- One check valve that lets air out of three pump cups into a common pressure chamber and stops it coming back.
- Seat: flat plate, 1.6 thick. Three 1 mm ports lie at radius 3.1 round a central 1.4 hole, which has a 0.3 cone at the seat.
- Chamber above the seat: 8.7 across, 2.5 high.
- Space under the plate, on the axis: 2.4 across for the first 1.0, then 1.6 across for another 1.5.
- Each port delivers 92 times a second, in turn. Back pressure reaches 0.8 bar.
- It must go in by hand, without glue, and stay in.
- Ordinary indoor air. 20,000 a year.

An umbrella of soft rubber covers all three ports at once and needs no spring. I make it in silicone, compression moulded.

It is 8.2 across, so it laps the ports by 0.5 and clears the chamber wall by 0.25. The rim is 0.5 thick, thin enough to lift over one port while the others stay shut. It is moulded 0.2 below the seat, so it lies down with a light preload and closes without waiting for back pressure.

The 1.6 stem plugs the 1.4 hole. A 2 mm bead behind the plate holds it. To get the bead through, the valve is moulded with a 7 mm tail, 1 mm thick, that is pulled and then snipped to 1.2. Bead and stub together stand 2.1 below the plate, in 2.5 of room.

The model, in build123d:

```python
"""Outlet valve, drawn free as moulded, but with its tail snipped to 1.2. For the mould, set tail to 7."""

from build123d import *

VALVE_PLATE_T = 1.6
OUTLET_VALVE_D = 8.2
VALVE_STEM = 1.6
VALVE_BEAD = 2
VALVE_BEAD_L = 0.9
VALVE_TAIL_D = 1
VALVE_STUB = 1.2
VALVE_RIM, VALVE_CROWN, VALVE_PRELOAD = 0.5, 0.6, 0.2


def half_section(*points, plane=Plane.XZ):
    """The half section, as (radius, z) corners, of a piece that is round about z."""
    with BuildSketch(plane) as section:
        with BuildLine():
            Polyline(*points, close=True)
        make_face()
    return section.sketch


def umbrella_section(diameter, grip, tail):
    """z = 0 on the seat. The rim is moulded a little below it, so that it lies on the seat with a preload; the stem plugs its hole."""
    stem, bead, rim, nose = VALVE_STEM / 2, VALVE_BEAD / 2, diameter / 2, -grip - VALVE_BEAD_L
    return half_section((0, VALVE_CROWN), (bead, VALVE_CROWN), (rim, VALVE_RIM - VALVE_PRELOAD), (rim, -VALVE_PRELOAD), (bead, 0), (stem, stem - bead), (stem, -grip),
                        (bead, -grip), (bead, -grip - 0.3), (VALVE_TAIL_D / 2, nose), (VALVE_TAIL_D / 2, nose - tail), (0, nose - tail))


tail = VALVE_STUB

with BuildPart() as valve:
    revolve(umbrella_section(OUTLET_VALVE_D, VALVE_PLATE_T, tail))

result = valve.part
```
